At x = 7,300 mm aft of the nose, this frame holds the shape of an aircraft's tail boom, whose 1.2 mm skin is there 870 mm to each side, with its keel at z = 635 and its crown at z = 2,240 above ground. Two 50 × 100 mm keel tubes at y = ±330, z = 760 end 30 mm behind it; 3 mm stiffeners 30 mm deep pass under the skin at y = ±110 and ±290 in the roof, y = ±140 and ±420 in the belly and five heights on each flank, as do a 3 mm crown stringer, 40 mm wide straps under the four long seams and the keel seam, and two harnesses in 40 mm bushes at y = ±150. An 8 mm aerial cable crosses at y = 12, z = 745, and a tether is made fast to the frame through a hatch in the right flank, just ahead of it. Tail landings send 55 kN of shear through the skin around it, and 12 are made a year.

Nearly everything that runs along the boom crosses this plane, so the frame is a flat plate with many accurate holes. That suits laser cutting: 3 mm 6061-T6, with no bends and no second setting.

The ring is about 84 mm deep, which leaves metal inside the 34 mm stiffener slots. Below z = 840 the plate stays closed, because the keel tubes end here and need a web around them. Three 110 mm holes lighten that web, and the middle one lets the aerial cable through.

Stiffener slots have 0.05 to 0.15 mm a side for adhesive. The tube holes fit closely on two sides and leave 1.2 mm on the others for the tolerance of drawn tube, filled with paste. Round 56 mm holes let the seam straps through uncut. The outer edge stands 0.15 mm under the skin and is bonded to it with a fillet.

The plate as drawn has no hole or fitting for the tether, and the tether's pull isn't given. Before the frame is made, that pull must be set, a fitting sized for it and its bolt holes added to the ring beside the hatch, and the ring and its bond to the skin shown by a sum to carry it, or strengthened there; until then nothing may be tied to this 3 mm plate.

CAD program (build123d, mm):

```python
"""Boom frame a, drawn flat: x is the aircraft's y, y is its height z above the ground, and z runs aft from the front face at 7,300."""

import functools
import math
from build123d import *

LEFT, RIGHT = SIDES = (-1, 1)
BOND, THIN_BOND = 0.15, 0.05  # bond lines: between parallel faces, and at the corner of a frame under a tapering skin
SEAM = 1  # half the gap between two skin panels
SKIN = 1.2
FUSELAGE = [(150, 185, 800, 1110, 915, 2.3, 2.3), (300, 290, 740, 1265, 945, 2.3, 2.6), (600, 440, 680, 1530, 1010, 2.3, 3), (1150, 630, 642, 1880, 1110, 2.4, 3.5),
            (1700, 760, 632, 2105, 1195, 2.6, 3.9), (2250, 845, 630, 2225, 1265, 2.7, 4.1), (2900, 880, 630, 2275, 1300, 2.8, 4.2), (6600, 880, 630, 2275, 1300, 2.8, 4.2),
            (7300, 870, 635, 2240, 1320, 2.8, 4.1), (7700, 850, 670, 2205, 1355, 2.8, 4), (8400, 785, 795, 2140, 1450, 2.8, 3.7), (9700, 615, 1045, 2010, 1630, 2.7, 3.1),
            (10600, 470, 1225, 1895, 1630, 2.6, 2.8), (11250, 345, 1380, 1835, 1630, 2.4, 2.5), (11550, 255, 1470, 1800, 1630, 2.3, 2.3)]
COCKPIT_X = 600
CABIN_X = 2900
BOOM_X = 6600
CONE_X = 9700
BELLY_SEAM = [(COCKPIT_X, 850), (1700, 805), (CABIN_X, 800), (BOOM_X, 800), (7400, 880), (8200, 1110), (9000, 1430), (CONE_X, 1625)]
ROOF_SEAM = [(COCKPIT_X, 1440), (1320, 1860), (2050, 2055), (2450, 2050), (CABIN_X, 2000), (BOOM_X, 2000), (8400, 1950), (CONE_X, 1890)]
FRAME_T = 3
SEAM_T = 6
FRAME_DEPTH = 85
BAND = 90  # the width of the straps under the joints between nose, cabin, boom and cone
STOCK_PLAY = 1.2  # a tube lies against two sides of its hole; the other two leave room for its tolerance, and paste adhesive fills them
MOUSE_HOLE = 56
FLOOR_Z = 840
KEEL_Y, KEEL_Z, KEEL = 330, 760, (50, 100, 3)  # box tube: width, height, wall
DRAG_WEB_Y = 308
DRAG_WEB_T = 4
LONGERON = (30, 30, 2)
LONGERON_Z = 2205
LONGERON_Y = DRAG_WEB_Y + DRAG_WEB_T / 2 + BOND + LONGERON[0] / 2
BEAM_X = (2030, 7330)  # keel beams from, to
DUCTS_Y, DUCT_D = (150, 200, 250), 40  # in the frames' crowns: harnesses, tilt motors, generator feeders; this frame has only the first pair
RACK_X = 1320
BOOM_FRAMES_X = (7300, 8950)
TAIL_GEAR_FRAME_X = 8110
CROWN_DEPTH = 36
STIFFENER_T, STIFFENER_DEPTH = 3, 30
SIDE_LEVELS = [(1000 + 175 * k, 1220 + 140 * k) for k in range(5)]  # along the cabin, and at the tail gear's frame
BELLY_STIFFENERS_Y, ROOF_STIFFENERS_Y = (140, 420), (110, 290)
BULKHEAD_X = COCKPIT_X + SEAM
BOOM_END_X = CONE_X - SEAM - FRAME_T
GEAR_FRAME_T = 10
UP = (0, 0, 1)


def sin(a):
    return math.sin(math.radians(a))


def cos(a):
    return math.cos(math.radians(a))


def between(a, b, steps):
    return [a + (b - a) * k / steps for k in range(steps + 1)]


def faired(rows, x):
    """The columns of rows at x, on a smooth curve that never overshoots them."""
    k = max(0, min(len(rows) - 2, sum(r[0] <= x for r in rows) - 1))
    rate = lambda i, c: (rows[i + 1][c] - rows[i][c]) / (rows[i + 1][0] - rows[i][0])

    def slope(i, c):
        p, q = rate(max(i - 1, 0), c), rate(min(i, len(rows) - 2), c)
        return 2 * p * q / (p + q) if p * q > 0 else 0

    h = rows[k + 1][0] - rows[k][0]
    t = (x - rows[k][0]) / h
    return [(1 + 2 * t) * (1 - t) ** 2 * rows[k][c] + t * (1 - t) ** 2 * h * slope(k, c) + t * t * (3 - 2 * t) * rows[k + 1][c] + t * t * (t - 1) * h * slope(k + 1, c) for c in range(1, len(rows[0]))]


def solve(f, value, a, b):
    """Where f, which only rises or only falls from a to b, has this value."""
    rises = f(b) > f(a)
    for _ in range(36):
        a, b = ((a + b) / 2, b) if (f((a + b) / 2) < value) == rises else (a, (a + b) / 2)
    return (a + b) / 2


def corner(before, at, after):
    """Where a rounded corner's arc begins, passes and ends, and its turn in degrees, left positive."""
    a, p, b = (Vector(*q[:2]) for q in (before, at, after))
    into, out = (p - a).normalized(), (b - p).normalized()
    turn, r = math.atan2(into.cross(out).Z, into.dot(out)), at[2] if len(at) > 2 else 0
    reach = r * abs(math.tan(turn / 2))
    crown = p + (out - into).normalized() * r * (1 / math.cos(turn / 2) - 1) if reach else p
    return p - into * reach, crown, p + out * reach, math.degrees(turn)


def path(corners, closed=False):
    """Lines and arcs through corners."""
    count, ends = len(corners), [Vector(*corners[k][:2]) for k in (0, -1)]
    bends = [corner(corners[k - 1], corners[k], corners[(k + 1) % count]) for k in (range(count) if closed else range(1, count - 1))]
    here, edges = bends[-1][2] if closed else ends[0], []
    for start, crown, end, _ in bends:
        edges += [Edge.make_line(here, start)] if (start - here).length > 1e-4 else []
        edges += [Edge.make_three_point_arc(start, crown, end)] if (end - start).length > 1e-4 else []
        here = end
    return edges if closed else edges + [Edge.make_line(here, ends[1])]


def face_of(edges):
    face = Face(Wire(edges))
    return face if face.normal_at().Z > 0 else -face


def outline(corners):
    return face_of(path(corners, closed=True))


def closed_by(edges, *corners):
    """The face inside a run of edges and the corners that lead from its end back to its start."""
    return face_of(edges + path([tuple(edges[-1] @ 1)[:2], *corners, tuple(edges[0] @ 0)[:2]]))


def box_corners(x0, y0, x1, y1, r=0):
    return [(x0, y0, r), (x1, y0, r), (x1, y1, r), (x0, y1, r)]


def oblong(x0, y0, x1, y1, r=0):
    return outline(box_corners(x0, y0, x1, y1, r))


def disc(x, y, d):
    return Face(Wire.make_circle(d / 2, Plane((x, y, 0))))


def oval(half, high, fullness, angle):
    r = (abs(cos(angle)) ** fullness + abs(sin(angle)) ** fullness) ** (-1 / fullness)
    return half * r * cos(angle), high * r * sin(angle)


def inside(surface, depth):
    """The surface that lies depth under this one."""
    def under(x, u):
        (y, z), (y0, z0), (y1, z1), (ya, za), (yb, zb) = (surface(x + dx, u + du) for dx, du in ((0, 0), (0, -1e-3), (0, 1e-3), (-0.5, 0), (0.5, 0)))
        run = math.hypot(y1 - y0, z1 - z0)
        ny, nz = (z0 - z1) / run, (y1 - y0) / run
        step = depth * math.hypot(1, (yb - ya) * ny + (zb - za) * nz)
        return y + ny * step, z + nz * step
    return under if depth else surface


def curve(point, u0, u1, arcs):
    """A smooth run of edges along point(u)."""
    us, e = between(u0, u1, arcs), (u1 - u0) / arcs / 300
    knots = [(Vector(*point(u)), (Vector(*point(u + e)) - Vector(*point(u - e))) * 50) for u in us]
    return [Edge.make_bezier(a, a + da, b - db, b) for (a, da), (b, db) in zip(knots, knots[1:])]


def former(surface, x0, x1, depth, u0, u1, arcs):
    """The edge of a plate that stands between two stations, depth under a surface."""
    under = inside(surface, depth)
    middle, lean = (x0 + x1) / 2, (x1 - x0) / 2

    def point(u):
        (y, z), (ya, za), (yb, zb), (y0, z0), (y1, z1) = under(middle, u), under(x0, u), under(x1, u), under(middle, u - 1e-3), under(middle, u + 1e-3)
        run = math.hypot(y1 - y0, z1 - z0)
        ny, nz = (z0 - z1) / run, (y1 - y0) / run
        step = math.hypot(((yb - ya) * ny + (zb - za) * nz) / 2, lean / 100)
        return y + ny * step, z + nz * step
    return curve(point, u0, u1, arcs)


@functools.cache
def fuselage_sizes(x):
    return faired(FUSELAGE, x)


def fuselage(x, u):
    half, keel, crown, mid, above, below = fuselage_sizes(x)
    y, z = oval(half, crown - mid, above, u) if sin(u) > 0 else oval(half, mid - keel, below, u)
    return y, mid + z


def at_height(point, z, u0, u1):
    return solve(lambda u: point(u)[1], z, u0, u1)


def at_breadth(point, y, u0, u1):
    return solve(lambda u: point(u)[0], y, u0, u1)


SEAMS = [(BELLY_SEAM, -90, 20), (ROOF_SEAM, 0, 90)]
STRAP_SPANS = [(BULKHEAD_X + SEAM_T + BOND, CABIN_X - BAND / 2 - BOND, 64), (CABIN_X + BAND / 2 + BOND, BOOM_X - BAND / 2 - BOND, 1), (BOOM_X + BAND / 2 + BOND, CONE_X - BAND / 2 - BOND, 40)]


def ring(x, thickness, depth=FRAME_DEPTH, sill=None, arch=0, bond=BOND):
    """A frame's outer edge, and its opening down to the sill."""
    under = lambda x, u: inside(fuselage, depth + arch * ((1 + sin(u)) / 2) ** 2)(x, u)
    outer = face_of(former(fuselage, x, x + thickness, SKIN + bond, 0, 360, 60 if thickness == GEAR_FRAME_T else 48))
    if sill is None:
        return outer, face_of(curve(lambda u: under(x, u), 0, 360, 12))
    u = at_height(lambda u: under(x, u), sill, -90, 30)
    return outer, closed_by(curve(lambda u: under(x, u), u, 180 - u, 10))


def tube_hole(y, z, section, play=STOCK_PLAY):
    return oblong(y - section[0] / 2 - BOND, z - section[1] / 2 - BOND, y + section[0] / 2 + play, z + section[1] / 2 + play)


def duct_z(x, y):
    point = lambda u: fuselage(round(x, -1), u)
    return point(at_breadth(point, y, 30, 90))[1] - 48


def crown_slot(x, thickness):
    top = faired(FUSELAGE, x + thickness / 2)[2]
    return oblong(-FRAME_T / 2 - BOND, top - SKIN - CROWN_DEPTH - 1, FRAME_T / 2 + BOND, top + 10)


def ducts(x):
    return [disc(s * y, duct_z(x, y), DUCT_D) for s in SIDES for y in DUCTS_Y[:3 if RACK_X < x < BOOM_X else 1]]


def mouse_holes(x):
    point = lambda u: fuselage(x, u)
    return [disc(s * y, z, MOUSE_HOLE) for seam, u0, u1 in SEAMS for y, z in [point(at_height(point, faired(seam, x)[0], u0, u1))] for s in SIDES]


def frame(x, thickness=FRAME_T, sill=FLOOR_Z, more=(), cuts=(), **edge):
    """The frame at x, with the holes of whatever passes it there."""
    outer, opening = ring(x, thickness, sill=sill, **edge)
    holes = [opening, *ducts(x)]
    if BEAM_X[0] < x < BEAM_X[1]:
        holes += [tube_hole(s * KEEL_Y, KEEL_Z, KEEL) for s in SIDES] + [disc(y, KEEL_Z - 15, 110) for y in (-160, 0, 160)]
    if any(x0 < x < x1 for x0, x1, _ in STRAP_SPANS):
        holes += mouse_holes(x + thickness / 2)
    if CABIN_X - BAND < x < BOOM_X:
        holes += [tube_hole(s * LONGERON_Y, LONGERON_Z, LONGERON) for s in SIDES]
    if x < CABIN_X - BAND or BOOM_X < x < BOOM_END_X:
        holes.append(crown_slot(x, thickness))
    with BuildPart() as piece:
        with BuildSketch():
            add(outer)
            for shape in more:
                add(shape)
            add(holes + list(cuts), mode=Mode.SUBTRACT)
        extrude(amount=thickness, dir=UP)
    return piece.part


def on_skin_at(x, z=None, y=None, roof=False, depth=0):
    """The point of the right side at a height, or of the belly or the roof at a breadth."""
    point = lambda u: inside(fuselage, depth)(x, u)
    return point(at_height(point, z, -90, 90) if y is None else at_breadth(point, y, *((10, 100) if roof else (-100, -10))))


def side_level(k, x):
    low, high = SIDE_LEVELS[k]
    return low + (high - low) * (x - BOOM_X) / (TAIL_GEAR_FRAME_X - BOOM_X)


def stiffener_slots(x, sides):
    """The belly's stiffeners pass through a frame, and those of the sides and the roof if sides is true."""
    half, deep, slots = STIFFENER_T / 2 + BOND, STIFFENER_DEPTH + SKIN + 3, []
    for s in SIDES:
        slots += [oblong(s * y - half, z - 10, s * y + half, z + deep) for y in BELLY_STIFFENERS_Y for _, z in [on_skin_at(x, y=y)]]
        if sides:
            slots += [oblong(s * y - half, z - deep, s * y + half, z + 10) for y in ROOF_STIFFENERS_Y for _, z in [on_skin_at(x, y=y, roof=True)]]
            for k, slope in enumerate(SIDE_SLOPES):
                (y, z), high = on_skin_at(x, side_level(k, x + FRAME_T / 2)), (STIFFENER_T + FRAME_T * sin(slope)) / 2 / cos(slope) + THIN_BOND
                slots.append(oblong(s * (y - deep), z - high, s * (y + 10), z + high))
    return slots


def keel_hole(x):
    return disc(0, faired(FUSELAGE, x)[1] - 12, MOUSE_HOLE)


SIDE_SLOPES = [math.degrees(math.atan2(high - low, TAIL_GEAR_FRAME_X - BOOM_X)) for low, high in SIDE_LEVELS]

result = frame(BOOM_FRAMES_X[0], cuts=[keel_hole(BOOM_FRAMES_X[0]), *stiffener_slots(BOOM_FRAMES_X[0], True)])
```
